A wire feeder on a robot arm needs a back plate that carries its working parts and keeps the live wire, at up to 100 V, away from the earthed arm. Measure from the steel holder's top, directly under the drive axis. The drive axis is 48.4 mm up: gear motor behind, with a 24 mm pilot and four M5 threads on a 56 mm circle at 45°. Toward the torch, the live outlet block has M5 threads 41 and 56 mm along, 57 mm up. On the other side are an inlet block with M5 clearance holes 38 mm along, 59 and 77 mm up, a 10 mm pivot pin 37 mm along and 94 mm up, and an M8 socket 59 mm along and 24 mm up. The holder has M6 clearance holes 57 mm back and 41 mm forward, 15 mm behind the wire's plane. The plate's front lies 8 mm behind that plane. The pivot is pulled up with 110 N. 1,500 a year.

The plate must insulate and still hold the rolls in line, so I use phenolic laminate, which is stiff and does not soften like a thermoplastic. It is milled from sheet; the outline is simple and needs no mould.

It measures 136 by 108 mm and is 14 mm thick. The thickness comes from two places. The motor's screws run into its case, which must not become live, so their heads are sunk 7.5 mm from the front, which puts them 2.5 mm below the surface and away from the live wire; 6.5 mm of plate remains under them. The two M6 threads for the holder enter the lower edge at mid-thickness and keep 4 mm on each side.

A 24 mm bore centres the motor. The pivot hole is reamed to 10 mm for a pressed pin. The inlet block screws into threads in the plate, while the outlet block's screws come through from behind. The upper corners are cut away where nothing is mounted.

CAD program (CadQuery, mm):

```python
"""Feeder plate, lying on its back: x runs toward the torch, y up, and z from the back (0) to the front (14).

The holder's top under the drive axis, from which the brief measures, is at x = -55, y = 4.
"""

import math
import cadquery as cq

POINT = 140  # of the drills
PITCH = {5: 0.8, 6: 1}
CLEAR = {5: 5.5}
COUNTERBORE = {5: 10}
WIRE_HEIGHT = 72
ROLL_AT = -55
ROLL_D = 40
PIVOT_AT = (-92, 98)
HOLDER_SHEET = 4
FEEDER_FACE, FEEDER_BACK = 8, 22
FEEDER_BOLTS_D, FEEDER_BOLTS_COUNT, FEEDER_BOLTS_START = 56, 4, 45
WIRE, GROOVE_ANGLE, GROOVE_ROOT, GROOVE_DEPTH = 1.2, 40, 0.5, 1.5
FEEDER_FEET = [(u, 15) for u in (-112, -14)]


def point_length(d):
    return d / 2 / math.tan(math.radians(POINT / 2))


def tapped(m, depth):
    """The material that a blind tapped hole takes away, from the origin down."""
    core = m - PITCH[m]
    bottom = depth + 3 * PITCH[m]
    return (
        cq.Workplane("XZ")
        .polyline([
            (0, 0), (m / 2, 0), (m / 2, -depth), (core / 2, -depth),
            (core / 2, -bottom), (0, -bottom - point_length(core)),
        ])
        .close()
        .revolve(360, (0, 0), (0, 1))
    )


GROOVE_SLOPE = math.radians(GROOVE_ANGLE / 2)
GROOVE_HALF = GROOVE_ROOT / 2 + GROOVE_DEPTH * math.tan(GROOVE_SLOPE)
ROLL_RIM = WIRE_HEIGHT + round(GROOVE_HALF / math.tan(GROOVE_SLOPE) - WIRE / 2 / math.sin(GROOVE_SLOPE), 2)  # the wire lies on both flanks, in line with its guides
FEEDER_PLATE = [(-128, HOLDER_SHEET), (8, HOLDER_SHEET), (8, 88), (-72, 112), (-104, 112), (-128, 88)]
OUTLET_SCREWS, INLET_SCREWS = [(-14, 61), (1, 61)], [(-93, 63), (-93, 81)]
SENSOR_AT = (-114, 28)
PLATE_FRONT = FEEDER_BACK - FEEDER_FACE
ROLL_HOLE = (ROLL_AT, ROLL_RIM - ROLL_D / 2, PLATE_FRONT)
FEED_MOTOR_HEADS = 7.5  # sunk deep, away from the live wire

part = cq.Workplane("XY").polyline(FEEDER_PLATE).close().extrude(PLATE_FRONT)
part = part.edges("|Z").edges(">Y").fillet(10)
part = part.edges("|Z").edges(">X").edges(">Y").fillet(5)
part = part.edges("|Z").edges("<X").edges(">Y").fillet(8)

part = (
    part.faces(">Z").workplane(origin=(0, 0, 0))
    .pushPoints(OUTLET_SCREWS).hole(CLEAR[5])
    .faces(">Z").workplane(origin=(0, 0, 0))
    .pushPoints([PIVOT_AT]).hole(10)
    .faces(">Z").workplane(origin=(0, 0, 0))
    .pushPoints([SENSOR_AT]).hole(8)
    .faces(">Z").workplane(origin=ROLL_HOLE)
    .hole(24)
    .faces(">Z").workplane(origin=ROLL_HOLE)
    .polarArray(FEEDER_BOLTS_D / 2, FEEDER_BOLTS_START, 360, FEEDER_BOLTS_COUNT)
    .cboreHole(CLEAR[5], COUNTERBORE[5], FEED_MOTOR_HEADS)
)

for x, y in INLET_SCREWS:
    part = part.cut(tapped(5, 10).translate((x, y, PLATE_FRONT)))

for u, y in FEEDER_FEET:
    foot = tapped(6, 15).rotate((0, 0, 0), (1, 0, 0), 90)
    part = part.cut(foot.translate((u, HOLDER_SHEET, FEEDER_BACK - y)))

result = part
```
